Please design the rear foot of a seated leg press. It carries the back end of the frame on a house floor and closes the ends of two steel rails, to which it is welded.

Datum: the line where the plane of the rail ends meets the floor, at the machine's middle. The rails are 60 mm round tubes, 43 mm to either side of the middle, with their axes 48 mm above the floor. Their ends are cut in one plane that rises from the datum toward the front at 55° to the floor.

Take 2,100 N downward, which is user and machine together. Some owners will fix the machine with one 12 mm anchor bolt, driven from above behind the rails. The room is heated, but sweat drips. We need 1,500 a year.

One folded plate can do both jobs: a sole on the floor and a leaf across the rail ends. I use 6 mm S235, laser-cut, bent once on the brake through 55° and powder coated with the frame. A press die would not pay at 1,500 a year. The inside radius of 8 mm is over one thickness.

The plate is 160 mm wide and the rails span 146, which leaves 7 mm each side for the weld. The leaf reaches 83 mm above the floor on the rail side, 5 mm over the rails' tops, so the weld can run all round.

The sole runs back 92 mm from the bend and ends in a curved edge. Its 13 mm anchor hole is 32 mm behind the bend. The leaf leans away from it, so a drill and a socket come straight down. The leaf's corners are rounded at 25 mm.

CAD program (FreeCAD, mm):

```python
"""Rear foot. The origin is on the floor where the bend starts, 7.3 mm behind the brief's datum; x points to the machine's front."""

import FreeCAD as App
import Part
from FreeCAD import Vector

THICK = 6
FOOT_W, FOOT_R = 160, 8
REAR_ANGLE = 55

# The sole lies on the floor; the leaf closes the rails' ends.
sole, crown, leaf = 48, 44, 94
floor_hole = -32
half = FOOT_W / 2
hinge = THICK + FOOT_R


def upright_edges(shape, x):
    return [
        e
        for e in shape.Edges
        if abs(e.CenterOfMass.x - x) < 1e-6 and abs(e.Length - THICK) < 1e-6
    ]


outline = Part.Wire(
    [
        Part.LineSegment(Vector(0, -half, 0), Vector(-sole, -half, 0)).toShape(),
        Part.Arc(
            Vector(-sole, -half, 0),
            Vector(-sole - crown, 0, 0),
            Vector(-sole, half, 0),
        ).toShape(),
        Part.LineSegment(Vector(-sole, half, 0), Vector(0, half, 0)).toShape(),
        Part.LineSegment(Vector(0, half, 0), Vector(0, -half, 0)).toShape(),
    ]
)
floor_plate = Part.Face(outline).extrude(Vector(0, 0, THICK))
floor_plate = floor_plate.makeFillet(6, upright_edges(floor_plate, -sole))
floor_plate = floor_plate.cut(
    Part.makeCylinder(13 / 2, THICK + 2, Vector(floor_hole, 0, -1))  # for a floor anchor
)

section = Part.makePolygon(
    [
        Vector(0, -half, 0),
        Vector(0, half, 0),
        Vector(0, half, THICK),
        Vector(0, -half, THICK),
        Vector(0, -half, 0),
    ]
)
bend = Part.Face(section).revolve(Vector(0, 0, hinge), Vector(0, -1, 0), REAR_ANGLE)

end_plate = Part.makeBox(leaf, FOOT_W, THICK, Vector(0, -half, 0))
end_plate = end_plate.makeFillet(25, upright_edges(end_plate, leaf))
end_plate.rotate(Vector(0, 0, hinge), Vector(0, -1, 0), REAR_ANGLE)

result = floor_plate.fuse(bend).fuse(end_plate).removeSplitter()
Part.show(result)
```
